- Takes the hand's torque from a removable crank to the gears of a coil winder. 5,000 a year, for indoor use.
- Datum: the frame's crank-side face.
- Inward: 10 mm iron bores from 0 to 21 mm and from 72 to 93 mm. An M4 screw through the frame can reach the shaft at 83 mm and must hold it endways.
- Outward: plastic gears from 0.3 to 16.3 mm. Their hub has a slot 3.2 mm wide, open outward and with its floor at 12.55 mm, for a 3 mm pin across the shaft. The pin rests on the floor, centred at 14 mm.
- Outward from 21 to 35 mm: the crank's hub. It must not slide further in, or the crank hits a pulley.
- Load: 150 N on the grip at a 54 mm radius, 8.1 N m. The push may act as far out as 87 mm.
- Speed: about 100 r/min by hand.
- The shaft slides into the frame with its gears already on.

The shaft is 9.95 mm C45 bar, 130 mm long, with one diameter so that it slides through both bores.

A flat at the outer end, 3.5 mm from the axis, turns with the crank. It is 16.5 mm long and stops 21 mm from the frame. The full round there blocks the crank's D-shaped bore, so the crank cannot be pushed into the pulley.

A 3 mm cross hole at 14 mm takes the pin that drives the gears. This is the weakest section. It lies in line with the hand's push, and 150 N × 73 mm on about 52 mm³ gives 210 MPa in bending, before the twist is added. Drawn C45 yields at about 500 MPa.

At the far end a groove 7 mm across takes the frame's M4 screw. It is 4.15 mm wide, which leaves 0.15 mm of end float. Taking out that one screw frees the shaft with its gears. Draw them out by the inner gear, which pushes the outer one and the pin along. The two are only loosely pegged together, so a pull on the outer gear can leave the inner one behind, and a pull on the crank slips the pin out of their slot and leaves both.

CAD program (build123d, mm):

```python
"""Crank shaft, lying along z. z = 0 is the middle of the frame, the frame's crank-side face is at z = -46.5, and outward is -z."""

from build123d import *

FACE = 46.5
KEEPER_X = 36.5
BORE, SHAFT, PIN, EDGE = 10, 9.95, 3, 0.5
FLOAT = 0.3  # gap between the frame and the gears
GEAR_W = 10
CRANK_X0, CRANK_X1, FLAT = -84, 46, 3.5  # the flat keys the crank's D bore, and its end keeps the crank clear of the pulley
GROOVE_D, GROOVE_W = 7, 4.15
GEAR_WALL = 2.5
TAKEOFF_W = 6
GEAR_X = -FACE - FLOAT - TAKEOFF_W - GEAR_W
DRIVE_PIN_X = GEAR_X + (GEAR_W - GEAR_WALL - PIN) / 2
ARM_X = -81.5
ARM_HUB_L = 14
UP = (Align.CENTER, Align.CENTER, Align.MIN)


def flat(height, start, end):
    """What is milled off a shaft to leave a flat on +x."""
    return Solid.make_box(BORE, BORE, end - start, Plane((height, -BORE / 2, start)))


def radial(z, angle=0, r=0):
    """A place on a round piece whose z axis points outward."""
    return Rot(0, 0, angle) * Pos(r, 0, z) * Rot(0, 90, 0)


def grooved_rod(d, start, end, edge, groove_d, groove_w, middles):
    with BuildPart() as rod:
        with Locations((0, 0, start)):
            Cylinder(d / 2, end - start, align=UP)
        chamfer(rod.edges().filter_by(GeomType.CIRCLE), edge)
        with Locations(*[(0, 0, z) for z in middles]):
            Cylinder(d, groove_w, mode=Mode.SUBTRACT)
            Cylinder(groove_d / 2, groove_w)
    return rod.part


with BuildPart() as shaft:
    add(grooved_rod(SHAFT, CRANK_X0, CRANK_X1, EDGE, GROOVE_D, GROOVE_W, [KEEPER_X]))
    add(flat(FLAT, CRANK_X0, ARM_X + ARM_HUB_L), mode=Mode.SUBTRACT)
    with Locations(radial(DRIVE_PIN_X)):
        Cylinder(PIN / 2, BORE, mode=Mode.SUBTRACT)

result = shaft.part
```
